- Clamps a 12.7 mm rod in the hollow end of a 20 mm pan shaft, so that it cannot slip at 8 N m.
- The shaft's wall has two 5.5 mm holes, 45° to either side of a flat. Flat and holes are 5 mm above the collar's lower face; the flat is 9.5 mm from the axis and 6.35 mm high.
- Grip: cup-point M5 × 10 set screws through those holes onto the rod, at 4 N m. They are undone at every change of load and must not stick out.
- An M4 × 6 set screw on the flat keeps the collar in place.
- A seal's housing ends 0.5 mm below the collar; the shaft continues 10.5 mm above it.
- Handled daily, indoors. Six a year.

The shaft's wall is too thin for a lasting M5 thread, so the collar carries the threads. They are tightened to 4 N m at every change, which would soon wear aluminium; C45 steel, blackened, lasts. The ring is turned, then drilled and tapped.

The screws set the diameter. An M5 × 10 on the rod ends at 6.35 + 10 = 16.35 mm from the axis, or at 16.64 mm if it is 0.29 mm over length, as its tolerance allows. A 33 mm collar does not hide it: beside the hole the round face falls to √(16.5² − 2.5²) = 16.31 mm, so the screw's edge can stick out by up to 0.33 mm. The collar is therefore 34 mm: its face is at 16.82 mm there, and hides the longest screw with 0.18 mm to spare. The wall is 7 mm, nearly nine turns of thread.

The bore is 20.05 mm, an easy slide over the shaft, with a lead-in at its lower edge. At 10 mm high, the collar has 2.5 mm of metal above and below each M5 hole. Two screws at right angles push the rod into the far side of its socket, where it seats firmly.

The part in CadQuery (millimetres):

```python
"""Collar."""

import math
import cadquery as cq

LEAD_IN = 0.5


def polar(r, degrees):
    return r * math.cos(math.radians(degrees)), r * math.sin(math.radians(degrees))


COLLAR_D = 34  # hides the longest M5 x 10, even beside its hole, where the round face falls away
COLLAR_H = 10
COLLAR_BORE = 20.05
GRIP_WAYS = [cq.Vector(*polar(1, a)) for a in (-45, 45)]  # two M5 cup points at 4 N m hold 13 N m on a dry rod and 8.7 on an oiled one
X = cq.Vector(1, 0, 0)


def facing(point, way):
    """A workplane whose z axis points along way."""
    return cq.Workplane(cq.Plane(origin=point, xDir=(0, 0, 1), normal=way))


collar = (
    cq.Workplane("XY")
    .circle(COLLAR_D / 2)
    .extrude(COLLAR_H)
    .faces(">Z")
    .edges()
    .chamfer(LEAD_IN)
    .faces(">Z")
    .workplane(origin=(0, 0, COLLAR_H))
    .hole(COLLAR_BORE)
    .faces("<Z")
    .edges(cq.selectors.RadiusNthSelector(0))
    .chamfer(LEAD_IN)
)
collar = collar.cut(facing((0, 0, COLLAR_H / 2), X).circle(4 / 2).extrude(COLLAR_D))
for way in GRIP_WAYS:
    collar = collar.cut(facing((0, 0, COLLAR_H / 2), way).circle(5 / 2).extrude(COLLAR_D))

result = collar
```
